This small axle joins a pipe robot's measuring wheel to its two bearings, and turns a magnet whose angle gives the distance travelled. Fifteen are needed a year.

From the wheel's middle plane:
- The wheel has a 10 mm bore and a hub 8 mm wide. It is glued on and must run true.
- Two ball bearings, 8 × 16 × 5 mm, lie from 5 to 10 mm on each side, in housings whose faces are at 5 mm. The wheel must not rub on them.
- A disc magnet, 6 mm across, is glued to one end at 10 mm. A magnetic sensor faces it.
- The wheel is pressed to the wall with about 45 N.
- Damp, and silt outside the bearings.

Three things sit on this axle in a row, so it is a plain stepped shaft, turned from bar.

The middle is 9.95 mm in diameter and 10 mm long. In the wheel's 10 mm bore that leaves 0.025 mm all round, enough for glue, and the wheel can sit at most 0.025 mm off centre. The shoulders at ±5 mm locate the bearings' inner rings. As the hub is only 8 mm wide, it stays 1 mm clear of the housings on both sides if it is glued on in the middle. Nothing on the axle stops it there, so a fixture must hold it square and 1 mm from each shoulder until the glue has set.

The ends are 8 mm in diameter and stop flush with the bearings at ±10 mm, where the magnet is glued on. Chamfers of 0.4 mm lead the bearings on.

I choose 304 stainless because it doesn't rust and is hardly magnetic, so it draws little of the magnet's field away from the sensor. At 45 N strength plays no part.

CAD program (build123d, mm):

```python
"""Odometer axle."""

from build123d import *

PIN_D = 10
BOSS_Z = 5
BEARINGS = {"6904": (20, 37, 9), "688": (8, 16, 5), "685": (5, 11, 5)}  # bore, outside, width


def half_section(*points):
    """The section of a turned piece: corners as (radius, z), or (radius, z, chamfer)."""
    outline = []
    for k, point in enumerate(points):
        here = Vector(point[:2])
        if len(point) == 2:
            outline.append(here)
        else:
            outline += [here + (Vector(other[:2]) - here).normalized() * point[2] for other in (points[k - 1], points[(k + 1) % len(points)])]
    with BuildSketch(Plane.XZ) as section:
        with BuildLine():
            Polyline(*outline, close=True)
        make_face()
    return section.sketch


r, end = BEARINGS["688"][0] / 2, BOSS_Z + BEARINGS["688"][2]
with BuildPart() as axle:
    revolve(half_section((0, -end), (r, -end, 0.4), (r, -BOSS_Z), (PIN_D / 2 - 0.025, -BOSS_Z, 0.3), (PIN_D / 2 - 0.025, BOSS_Z, 0.3), (r, BOSS_Z), (r, end, 0.4), (0, end)), Axis.Z)

result = axle.part
```
